This outer clamp half holds a 19 × 10 mm camera boom and carries the far end of its pitch axis; ten a year. Heights count from the boom's mid-plane along the pitch axis. Below is the clamp's base, 33 × 36 mm, ending 1 mm under the mid-plane, with four M3 threads at 26.4 × 28 mm and two 3 mm dowels 14 mm either side of the axis along the boom. A hollow axle seats at 21.5 mm with a 10.49 mm pilot 1.5 mm long and an M10 × 0.5 thread reaching 6 mm deep; its bearing, centred at 28 mm, brings up to 112 N sideways. A 1.6 mm lead with its small plug comes through the axle to a gyro board, 18 × 20 mm, centred 20 mm up the boom, with two M2 screws 11 mm apart along it, 6.5 mm to one side.

The axle's thread and pilot must stand square to the boom, so the cap is milled from 6061-T6, and the hub's bore and the dowel holes are cut in one set-up. The dowel holes are 3.02 mm and slide on the base's pins.

A groove 19.4 mm wide leaves 4 mm of metal over the boom. The cheeks stop 1 mm above the mid-plane, which keeps a 2 mm gap to the base, so the screws always grip the tube.

The 16 mm hub rises to 21.5 mm, with a 10.5 mm pilot bore and the thread below it. A 6.5 mm cross hole at 12.5 mm lets the lead out sideways. That is the hub's weakest section: 112 N × 15.5 mm gives only about 12 MPa there.

A tab, 18 mm wide and 4 mm thick, runs up the boom to 30 mm and carries the gyro board, so the sensor moves with the boom itself.

CAD program (OpenSCAD, mm):

```openscad
// Clamp cap. Z runs from the boom's centre plane to the bearing, Y along the boom.

$fn = 96;

M3_CLEAR = 3.4;
TUBE_PLAY = 0.4;
YOKE_FAR = 24.5;
BEARING_BORE = 10;
BEARING_LIP = 1;
AXLE_FLOAT = 1;
AXLE_COLLAR = 3;
AXLE_PITCH = 0.5;
PILOT_D = 10.5;
PILOT_DEPTH = 2;
PITCH_BEARING = YOKE_FAR + BEARING_LIP;
CLAMP_W = 33;
CLAMP_H = 36;
CLAMP_CORNER = 3;
CLAMP_GAP = 2;
CAP_BACK = 9;
PINCH = [26.4, 28];  // four M3, drawn crosswise to 0.4 N m and no more: the boom's 1 mm walls take their whole pull
DOWEL_D = 3;
DOWEL_FIT = 0.02;
DOWELS = [-14, 14];
CLAMP_HUB = 16;
HUB_TAP = 8;
CROSS_D = 6.5;
CROSS_Y = 12.5;
HUB_SHOULDER = PITCH_BEARING - AXLE_FLOAT - AXLE_COLLAR;
GYRO_TAB = 18;
GYRO_TOP = 30;
GYRO_Y = 20;
TAB_FILLET = 3.5;
BOOM_W = 19;
BOOM_T = 10;
GYRO_SCREWS = [[-5.5, 6.5], [5.5, 6.5]];
eps = 0.01;

module rounded_rectangle(w, h, r) {
    offset(r = r)
        square([w - 2 * r, h - 2 * r], center = true);
}

module outline() {
    difference() {
        // Fillets the inner corners between clamp and tab
        offset(r = -TAB_FILLET)
            offset(delta = TAB_FILLET)
                union() {
                    rounded_rectangle(CLAMP_W, CLAMP_H, CLAMP_CORNER);
                    translate([0, GYRO_TOP / 2])
                        rounded_rectangle(GYRO_TAB, GYRO_TOP, CLAMP_CORNER);
                }
        for (x = [-1, 1], y = [-1, 1])
            translate([x * PINCH[0] / 2, y * PINCH[1] / 2])
                circle(d = M3_CLEAR);
        for (y = DOWELS)
            translate([0, y])
                circle(d = DOWEL_D + DOWEL_FIT);
        for (s = GYRO_SCREWS)
            translate([-s[1], GYRO_Y + s[0]])
                circle(r = 1);
    }
}

// A bore down from the hub's shoulder
module bore(d, depth) {
    translate([0, 0, HUB_SHOULDER - depth])
        cylinder(d = d, h = depth + eps);
}

module cap() {
    difference() {
        union() {
            translate([0, 0, CLAMP_GAP / 2])
                linear_extrude(height = CAP_BACK - CLAMP_GAP / 2)
                    outline();
            // Hub for the axle; the gyro's lead leaves by the cross hole
            translate([0, 0, CAP_BACK - eps])
                cylinder(d = CLAMP_HUB, h = HUB_SHOULDER - CAP_BACK + eps);
        }
        // Seat for the boom
        translate([-(BOOM_W + TUBE_PLAY) / 2, -2 * GYRO_TOP, 0])
            cube([BOOM_W + TUBE_PLAY, 4 * GYRO_TOP, BOOM_T / 2]);
        bore(PILOT_D, PILOT_DEPTH);
        bore(BEARING_BORE, HUB_TAP);
        bore(BEARING_BORE - AXLE_PITCH, HUB_SHOULDER - CROSS_Y);
        translate([-CLAMP_HUB, 0, CROSS_Y])
            rotate([0, 90, 0])
                cylinder(d = CROSS_D, h = 2 * CLAMP_HUB);
    }
}

cap();
```
